Each rod of our delta robot ends in a ball joint, and the joint needs a closure that also backs its spring. All heights run from the ball's centre along the socket's axis.

The ball sits in an acetal liner with an 8.04 mm bore. The liner's mouth is at 7 mm, and inside it is a groove 8.64 mm across, from 5 to 6 mm. A loose cup, 7.96 mm across, rests on the ball with its top at 5 mm. On the cup stands a spring, 5 mm outside and 3.5 mm long when fitted, which pushes outward with 7 N. The closure must hold that force for years while the rod swings quickly, and should go on by hand without tools. It runs dry, indoors. There are twelve joints in a robot and 60 robots a year.

Holding 7 N and closing by hand suggests a snap fit into the liner's groove. The lid is acetal, which springs back. 720 a year don't pay for a mould, so it is turned from rod.

The plug is 8.04 across. Its barb is 8.24, with a sloped lead of 0.5. Going in, the barb is 0.2 too large for the mouth, 2.5% of the diameter, which lid and liner share as both are closed rings. A higher barb would strain them more, and wouldn't close by hand: at 8.44, squeezing two rings this thick past each other takes a radial force of some 325 N, with acetal at 2000 MPa, and so a push of about 200 N at a slope of 1 in 3 and a friction of 0.25. A thumb gives about 100 N. At 8.24 the radial force is half of that and the lead's slope is 1 in 5, so the push is about 80 N, and the ledge of 0.1 still carries the spring at under 3 MPa. The plug's front edge would be as wide as the mouth, so it is broken by 0.1 to find its way in. The barb's square back sits at 6, on the groove's edge, and the spring keeps it there. The flange, 10.4 across, stops 0.2 above the mouth, so the barb can always click home.

A pocket 5.5 across guides the spring and ends at 8.5, which gives its fitted length. The roof over it is 0.8 thick. The plug's rim ends 0.2 above the cup, so a knock can't lift the cup further than that.

CAD program (build123d, mm):

```python
"""Ball lid."""

from build123d import *

BALL_D = 8
EYE_OUT = 4
BARB_L = 0.8
LINER_FLANGE = 3
LID_BARB, LID_ROOM = 0.1, 0.2  # the barb is low, as the lid and the liner's mouth are closed rings; and its room past the liner's ledge
LID_EDGE = 0.1  # broken off the plug's front edge, which leads it into the mouth
CUP_TOP, CUP_SPRING = 5, (5, 0.5, 2.5, 3.5)  # a cup presses each ball into its seat with 7 N, which takes up play and wear
PRESS = 0.04
Z = Vector(0, 0, 1)
CUT = Mode.SUBTRACT


def outline(plane, corners):
    """A closed sketch through corners (u, v), or (u, v, radius) where they are rounded."""
    with BuildSketch() as sketch:
        Polygon(*[c[:2] for c in corners], align=None)
        for u, v, radius in (c for c in corners if len(c) > 2):
            fillet(sketch.vertices().sort_by_distance((u, v, 0))[0], radius)
    return plane * sketch.sketch


def barrel(d, length, at=(0, 0, 0), way=Z, mode=Mode.ADD):
    with Locations(Plane(at, z_dir=way)):
        Cylinder(d / 2, length, align=(Align.CENTER, Align.CENTER, Align.MIN), mode=mode)


with BuildPart() as lid:
    r, catch, top, seat = (BALL_D + PRESS) / 2, CUP_TOP + BARB_L + 0.2, EYE_OUT + LINER_FLANGE + LID_ROOM, CUP_TOP + CUP_SPRING[3]
    plug = [(0, catch - BARB_L), (r - LID_EDGE, catch - BARB_L), (r, catch - BARB_L + LID_EDGE), (r + LID_BARB, catch - 0.2), (r + LID_BARB, catch), (r, catch), (r, top)]
    revolve(outline(Plane.XZ, [*plug, (5.2, top), (5.2, top + 0.6), (3.5, seat + 0.8), (0, seat + 0.8)]), Axis.Z)
    barrel(CUP_SPRING[0] + 0.5, seat, mode=CUT)

result = lid.part
```
